- A soft bumper for each front corner of a 120 mm fan, so the hard frame does not rub on a cable or memory stick that it touches.
- Datum: the fan's centre, seen on its front face; one corner is at (60, 60).
- The air opening has a radius of 57.5.
- The frame's screw hole, 4.3 mm, is at (52.5, 52.5) and must stay open.
- Two notches in each side of the frame, one toward each corner, ramp out at 45° and end 33 from the side's middle.
- The front flange is about 3 thick and can be recessed by up to 1 mm. Its outer edge has a 1 mm bevel, so the front face ends 59 from the centre. It needs 2 mm of flange round any recess.
- Stuck on; it sees only a light touch, in air up to 50 °C.
- Four per fan, 400,000 a year.

The pad has to feel soft and stay put in a shallow recess. EPDM rubber stands the warm air, and a compression mould presses the flat shape and its studs in one go.

The base is 0.8 thick, to lie flush in a recess of that depth. Only the studs stand out, by 0.3, so they touch first. They are 1.3 mm across at the foot, tapered, on a 1.7 pitch. Being low and tapered, they leave the mould without tearing.

The outline fills the corner inside the screw hole and leaves the tip beyond the hole free. Its inner edge is an arc of radius 60.3, its outer edges lie 56.8 from the centre, and it passes the screw hole at a radius of 4.4. With 0.15 of play round the pad, that leaves 2 mm or more from the recess to the air opening, the screw hole and the notches. Along the frame's sides the bevel sets the limit: outer edges at 57.8 would leave only 1.05 of the 2 mm at the front face, while 56.8 leaves 2.05. The frame's designer is asked to cut the recess to match, with its outer edges 56.95 from the centre. The ends are cut at 45°, parallel to the notches. All corners are rounded by 0.6.

The model, in CadQuery:

```python
"""Corner pad."""

import math

import cadquery as cq

FAN = 120
FAN_HOLES = 105
PAD_EDGE, PAD_END, PAD_INNER_R, PAD_EYE, PAD_BEVEL, PAD_T = 56.8, 32, 60.3, 4.4, 4, 0.8
PIP_PITCH = 1.7
PIP_D = 1.3
PIP_H = 0.3

hole = FAN_HOLES / 2
plate = (
    cq.Workplane("XY")
    .polyline([
        (PAD_END, PAD_END),
        (PAD_EDGE - PAD_BEVEL, PAD_END),
        (PAD_EDGE, PAD_END + PAD_BEVEL),
        (PAD_EDGE, hole),
        (hole, PAD_EDGE),
        (PAD_END + PAD_BEVEL, PAD_EDGE),
        (PAD_END, PAD_EDGE - PAD_BEVEL),
    ])
    .close()
    .extrude(PAD_T)
    .cut(cq.Workplane("XY").circle(PAD_INNER_R).extrude(PAD_T))
    .cut(cq.Workplane("XY").center(hole, hole).circle(PAD_EYE).extrude(PAD_T))
)
for x, y in [(hole - 3, hole), (hole, hole - 3)]:
    plate = plate.cut(cq.Workplane("XY", origin=(x, y, 0)).box(FAN, FAN, PAD_T, centered=False))
plate = plate.edges("|Z").fillet(0.6)

# pips on a hexagonal grid, kept 0.05 clear of the outline
outline = plate.faces("<Z").wires().val()
solid = plate.solids().val()
middle = (PAD_END + PAD_EDGE) / 2
grid = [
    (
        middle + (i - 9.5) * PIP_PITCH * math.sqrt(3) / 2,
        middle + (j + (i % 2) / 2 - 8.75) * PIP_PITCH,
    )
    for i in range(20)
    for j in range(18)
]
field = [
    (x, y)
    for x, y in grid
    if solid.isInside(cq.Vector(x, y, PAD_T / 2))
    and outline.distance(cq.Vertex.makeVertex(x, y, 0)) > PIP_D / 2 + 0.05
]

pip = cq.Solid.makeCone(PIP_D / 2, PIP_D / 2 - 0.2, PIP_H)
pips = (
    cq.Workplane("XY", origin=(0, 0, PAD_T))
    .pushPoints(field)
    .eachpoint(lambda loc: pip.moved(loc), useLocalCoordinates=True)
)

result = plate.union(pips)
```
